A hoist's carriage slides up and down a mast. A vane on each side of it tells the controls where it is: one passes inductive switches, the other trips a roller lever. Both should be the same piece. Distances are from the carriage side's flat outer face, and from its rear edge.

- The switches are 18 mm across. Their axes are 17 mm out from the face, and their sensing ends 45 mm behind the edge, looking toward the carriage. The gap should be 4 mm.
- The lever's roller, on the other side, is 8 mm wide and centred 34 mm out. It is 18 mm in diameter, with its axis 36.5 mm behind the edge, and is struck from below.
- The mast's columns run 8 mm inside the plane of the face.
- A switch must respond about 18 mm before the vane is centred on it. Its field reaches about 3 mm past the vane's edge.
- 40 a year, in corrosive air.

Inductive switches want steel, and the vane must be welded to the carriage, so it is an L laser-cut and bent from 4 mm S235.

The long leg, 75 mm, lies flat on the carriage side. It overlaps it by 34 mm for the weld and runs back 41 mm, which puts the short leg 4 mm from the switches. Lying on the outer face, it passes the columns with 8 mm to spare.

The short leg stands out 40 mm. On the switch side, its flat starts beyond the bend at 8 mm, just where the switch's barrel begins. On the lever side the roller reaches out to 38 mm, so 2 mm remain.

It is 30 mm high: half of that plus the field's 3 mm gives the 18 mm of warning.

The L is symmetrical about its mid-height. Turned over, the same piece fits the other side.

The part in CadQuery (millimetres):

```python
"""Switch vane. Its long leg lies on the carriage side's outer face at z = 0.
x runs forward from the short leg's rear face, so the carriage side's rear edge is at x = 41; y = 0 is at mid-height."""

import cadquery as cq

base, left, width, t, r = 75, 40, 30, 4, 4  # outside sizes of a bent L, and its inner radius

sheet = (
    cq.Workplane("XZ")
    .polyline([(0, 0), (base, 0), (base, t), (t, t), (t, left), (0, left)])
    .close()
    .extrude(width / 2, both=True)
    .edges(cq.selectors.NearestToPointSelector((t, 0, t)))
    .fillet(r)
    .edges(cq.selectors.NearestToPointSelector((0, 0, 0)))
    .fillet(r + t)
)

result = sheet
```
